- Drives a toothed belt from a 400 W servo motor in a robot's wrist; two per robot, 800 a year.
- Datum: the motor's flange face.
- Shaft: 14 mm diameter, shoulder at 8 mm, end at 30 mm, 5 mm parallel key, M5 thread in the end.
- Belt: HTD 5M, 10 mm wide, centred 24.75 mm from the datum. The driven pulley has 45 teeth and no flanges, so the belt must be guided here. Reduction 1.5:1.
- A separate disc, 52 mm across, is clamped on the outer end by the shaft's screw.
- Peak torque 3 N m at about 3,000 rpm, in both directions. Dry, under a cover.

A reduction of 1.5 from 45 teeth gives 30 teeth and a rim of 46.6 mm. At peak the belt pulls 3/0.0239 = 126 N, so aluminium is strong enough and keeps the inertia low.

The pulley is turned from bar together with its inner flange, 52 mm across and 2 mm thick. The outer end stays open so that the grooves can be milled from there; the separate disc closes it afterwards. The toothed length is 11.5 mm and leaves the 10 mm belt 0.75 mm on each side.

A 26 mm hub reaches back to the shaft's shoulder and sets the belt's plane without shims. The outer face stands 0.5 mm beyond the shaft's end, so the end screw clamps the pulley and not the shaft. A broached keyway carries the torque.

The model, in CadQuery:

```python
"""Motor pulley."""

import math
import cadquery as cq

LEAD = 0.5
SHAFT = 14
SHOULDER = 8
REACH = 30
KEY_WIDE, KEY_HIGH, KEY_SUNK = 5, 5, 3  # DIN 6885, by shaft


def polar(r, angle, about=(0, 0)):
    return about[0] + r * math.cos(math.radians(angle)), about[1] + r * math.sin(math.radians(angle))


BELT_PITCH = 5
PITCH_LINE = 0.57
GROOVE = (2.2, 1.63, 8, 0.48)  # HTD 5M pulley groove: depth, bottom radius, flare of the flanks, tip radius
MOTOR_TEETH = 30
TOOTHED = 11.5
PULLEY_END = REACH + 0.5


def broken(profile):
    """A lathe profile whose corners (radius, level, size) are chamfered."""
    out = []
    for k, p in enumerate(profile):
        if len(p) == 2:
            out.append(p)
            continue
        for q in (profile[k - 1], profile[(k + 1) % len(profile)]):
            share = p[2] / math.dist(p[:2], q[:2])
            out.append((p[0] + (q[0] - p[0]) * share, p[1] + (q[1] - p[1]) * share))
    return out


def pulley_r(teeth):
    return round(BELT_PITCH * teeth / (2 * math.pi) - PITCH_LINE, 2)


FLANGE_DISC = (52, 2)


def motor_pulley_profile(end):
    bore, rim, r = SHAFT / 2, end - TOOTHED, pulley_r(MOTOR_TEETH)
    disc_r, disc_low = FLANGE_DISC[0] / 2, rim - FLANGE_DISC[1]
    return broken([
        (bore, SHOULDER, 0.3), (bore + 6, SHOULDER, LEAD), (bore + 6, disc_low),
        (disc_r, disc_low, 0.3), (disc_r, rim, LEAD), (r, rim), (r, end, 0.3), (bore, end, 0.3),
    ])


def grooves(teeth, a, b):
    """The belt grooves between levels a and b."""
    rim, (deep, bottom_r, flare, tip_r) = pulley_r(teeth), GROOVE

    # centres of the bottom and tip arcs
    bottom = (rim - deep + bottom_r, 0)
    foot = polar(bottom_r + tip_r, flare + 90, bottom)
    along, across = polar(1, flare), polar(1, flare + 90)
    foot_along = foot[0] * along[0] + foot[1] * along[1]
    foot_across = foot[0] * across[0] + foot[1] * across[1]
    tip = polar(math.sqrt((rim - tip_r) ** 2 - foot_across ** 2) - foot_along, flare, foot)
    tip_angle = math.degrees(math.atan2(tip[1], tip[0]))

    # both ends of the flank, the middle of the tip arc, and its end on the rim
    low = polar(bottom_r, flare + 90, bottom)
    high = polar(tip_r, flare - 90, tip)
    middle = polar(tip_r, (flare - 90 + tip_angle) / 2, tip)
    end = polar(rim, tip_angle)

    groove = (
        cq.Workplane("XY", origin=(0, 0, a))
        .moveTo(low[0], -low[1])
        .threePointArc((rim - deep, 0), low)
        .lineTo(*high)
        .threePointArc(middle, end)
        .lineTo(end[0] + 1, end[1])
        .lineTo(end[0] + 1, -end[1])
        .lineTo(end[0], -end[1])
        .threePointArc((middle[0], -middle[1]), (high[0], -high[1]))
        .close()
        .extrude(b - a)
        .val()
    )
    return cq.Workplane("XY").newObject(
        [groove.rotate(cq.Vector(0, 0, 0), cq.Vector(0, 0, 1), 360 * k / teeth) for k in range(teeth)]
    )


end = PULLEY_END
keyway_top = SHAFT / 2 + KEY_HIGH - KEY_SUNK + 0.3
hub_keyway = cq.Workplane("XY").box(keyway_top, KEY_WIDE, end, centered=(False, True, False))

result = (
    cq.Workplane("XZ")
    .polyline(motor_pulley_profile(end))
    .close()
    .revolve(360, (0, 0), (0, 1))
    .cut(grooves(MOTOR_TEETH, end - TOOTHED, end))
    .cut(hub_keyway)
)
```
